Round the camera window of a small drone runs a groove for a trim ring, which should catch the light so that the user sees at once which way the drone faces. The groove has a mean radius of 6.2 mm, is 1.06 mm wide and 0.8 mm deep, in a black plastic face. The ring carries no load but is touched and bumped, and it must not come loose. Each gram in the nose counts. 200,000 a year.

A bright ring could be turned from metal, but ABS, moulded and chromed, gives the same look at a fraction of the mass, and ABS takes plating well.

The section is 0.95 mm wide, which leaves about 0.05 mm each side in the groove for the chrome and the glue. It is 1.1 mm high, so it stands 0.3 mm proud. That top part is bevelled on both sides down to a 0.5 mm land. The bevels catch light from several directions, and a bump slides off them where a square edge would be caught.

CAD program (build123d, mm):

```python
"""Lens ring."""

from build123d import *

SIDES = (1, -1)
LENS_RING_R = 6.2
LENS_SEAT = 0.8


def turned(points, at=(0, 0)):
    """A profile (radius, z) revolved about an upright axis."""
    return Solid.revolve(Face(Wire.make_polygon([(at[0] + r, at[1], z) for r, z in points])), 360, Axis((*at, 0), (0, 0, 1)))


with BuildPart() as ring:  # ABS fills no thinner: 0.95 wide behind its bevels
    add(turned([(LENS_RING_R + side * r, z) for side in SIDES for r, z in ((0.475, 0), (0.475, LENS_SEAT), (0.25, LENS_SEAT + 0.3))[::side]]))

result = ring.part
```
